- Front wall of the lower half of a box column. Besides closing the box, it must catch a falling carriage.
- Datum: lower end and centre line of the wall.
- The side walls, 10 thick, stand behind its edges, outer faces 200 mm from the centre line. Guide rails are welded along both edges, flush with the front.
- The next wall plate butts on at 2,800 mm.
- A pawl on the carriage swings in from the front. Its toe is 40 wide and 43 high, rounded underneath to a radius of 47, and goes 19.5 deep. It needs a place to catch at 1,584 mm and every 500 above.
- Blow from the toe: 90 kN downwards.
- Inside, a counterweight passes 22 mm behind the middle of the wall.
- One per machine, 60 a year.

The catch decides the steel. The toe bears on 40 mm of a hole's lower edge, through a wall 10 thick: 90,000 / (40 x 10) = 225 MPa. That is practically the yield of S235, so this wall is S355.

The holes are round, 95 across. Their lower edge fits the toe's radius of 47, so the blow spreads over the full width of the toe, and there are no corners to start a crack. The opening is about twice the toe's height, which gives the pawl time to swing in while the carriage falls past. At 19.5 deep the toe stands 9.5 mm inside the wall, clear of the counterweight.

Three holes fall on this plate, at 1,584, 2,084 and 2,584 mm. The plate is 2,800 x 400, the full width of the column, so that its edges meet the rails for welding. The laser cuts outline and holes in one go. The welded box is stress-relieved later.

Open holes would be a trap for hands: the counterweight passing 22 mm behind can shear a hand that reaches through. The wall's lower end stands 148 mm above the base's deck, so a hole at 1,084 mm, next down the row, would be 1,232 mm above it, at chest height. It is left out, since the pawl would never use it. Each of the three holes has a cup of 2 mm sheet welded behind it before the box is closed, 105 across and 12 deep inside. That leaves 12 - 9.5 = 2.5 mm between toe and cup, and 22 - 14 = 8 mm between cup and counterweight.

The model, in build123d, with the cups in place:

```python
"""Lower column face."""

from build123d import *

BEAM_H = 160
DECK_T = 8
SEAT_T = 25
BUSH_PROUD = 2
RING_H = 80
RING_PILOT = 3
TABLE_T = 25
DECK_Z = BEAM_H + DECK_T
SEAT_Z = DECK_Z + BUSH_PROUD
SEAT_TOP = SEAT_Z + SEAT_T
RING_Z = SEAT_TOP - RING_PILOT
TABLE_Z = RING_Z + RING_H - RING_PILOT
FOOT_Z = TABLE_Z + TABLE_T
FOOT_T = 22
COLUMN_W = 400
COLUMN_L = 5600
COLUMN_WALL = 10
FACE_L = COLUMN_L / 2
CATCH_D, CATCH_PITCH, CATCH_Z, CATCHES = 95, 500, 1900, 8  # from the lowest hole that the pawl uses
CUP_D, CUP_DEEP, CUP_T = 105, 12, 2  # inside sizes and sheet of the cups that keep hands from the counterweight
COLUMN_Z = FOOT_Z + FOOT_T
SIDE_X = COLUMN_W / 2
CUT = Mode.SUBTRACT


def holes(d, points):
    with Locations(*points):
        Circle(d / 2, mode=CUT)


def field(x0, x1, y0, y1, mode=Mode.ADD):
    with Locations(((x0 + x1) / 2, (y0 + y1) / 2)):
        Rectangle(abs(x1 - x0), abs(y1 - y0), mode=mode)


bottom = COLUMN_Z

heights = [CATCH_Z + k * CATCH_PITCH - bottom for k in range(CATCHES)]
catches = [(h, 0) for h in heights if 0 < h < FACE_L]
with BuildPart() as p:
    with BuildSketch():
        field(0, FACE_L, -SIDE_X, SIDE_X)
        holes(CATCH_D, catches)
    extrude(amount=COLUMN_WALL)
    with Locations(*[(x, y, 0) for x, y in catches]):  # the cups, welded on the wall's back at z = 0
        Cylinder(CUP_D / 2 + CUP_T, CUP_DEEP + CUP_T, align=(Align.CENTER, Align.CENTER, Align.MAX))
        Cylinder(CUP_D / 2, CUP_DEEP, align=(Align.CENTER, Align.CENTER, Align.MAX), mode=CUT)

result = p.part
```
